- Keeps dripping water and dust out of a battery box, between tray and lid. Needed: 20 a year.
- Datum: centre of the box, on the tray's floor; x to the rear.
- The lid's walls, 1.5 thick, measure 304 × 254 outside. Their lower edges stand 2 above the floor.
- Posts 12 square stand in the lid's corners, centred at (±144.5, ±119.5), and end at the same height.
- The tray's rim measures 307 × 257 within. Screws and spacers keep the lid central in it.
- Nuts on the floor, 9.2 across their corners, at (±130, ±112).
- A seal on the floor, round the power socket that comes up through it, 28 across, at (-129, 0).
- Two rails guide the battery. They are 12 wide, centred at y ±96.5, and end at x 142.
- The battery slides out over the floor at the rear, through a gap 183 wide about y 0. A seal on its door closes that gap.
- The lid comes off for service and goes back on the same seal, which stays glued to the tray's floor.

The lid's edge is only 1.5 mm of sheet, so the seal must be soft enough to close under it without bending the tray. Closed-cell foam does that. At 3 mm thick it is squeezed by a third in the 2 mm gap.

The outline follows the lid at 304 by 254. A band 8 mm wide reaches under the edge and the posts, and stays 1 mm clear of the socket's seal, 2 mm of the rails and 2.4 mm of the nuts. The lid's edge lands on the outermost 1.5 mm of the band, with no foam to spare outside it, so the piece must be glued down within 0.5 mm of the lid's outline. The inner corners are rounded by 10 mm, which puts more foam under the posts.

At the rear the band is cut away over 183 mm, as the battery would tear it each time it slides out. The piece is therefore an open C. It is laser-cut from sheet in one go; a cutting die would not pay for 20 a year.

The part in OpenSCAD (millimetres):

```openscad
// Battery gasket. Open where the pack slides in; the door's gasket closes it there.

$fn = 96;
eps = 0.01;

BOX = [310, 260, 73];
BOX_T = 1.5;
BOX_R = 1.5;
FOAM_T = 3;  // the boxes' gaskets are squeezed by a third
FOAM_BAND = 8;
COVER = [BOX[0] - 2 * (BOX_T + BOX_R), BOX[1] - 2 * (BOX_T + BOX_R)];
BATTERY = [240, 180, 61];
BATTERY_PLAY = 1;

DOOR_HOLE = BATTERY[1] + 3 * BATTERY_PLAY;

module rounded_rectangle(size, r) {
    offset(r = r)
        square([size[0] - 2 * r, size[1] - 2 * r], center = true);
}

// Closed-cell foam under the cover's walls and posts
module computer_gasket() {
    linear_extrude(height = FOAM_T)
        difference() {
            rounded_rectangle(COVER, 2);
            rounded_rectangle([for (side = COVER) side - 2 * FOAM_BAND], 10);
        }
}

difference() {
    computer_gasket();
    translate([0, -DOOR_HOLE / 2, -eps])
        cube([BOX[0], DOOR_HOLE, FOAM_T + 2 * eps]);
}
```
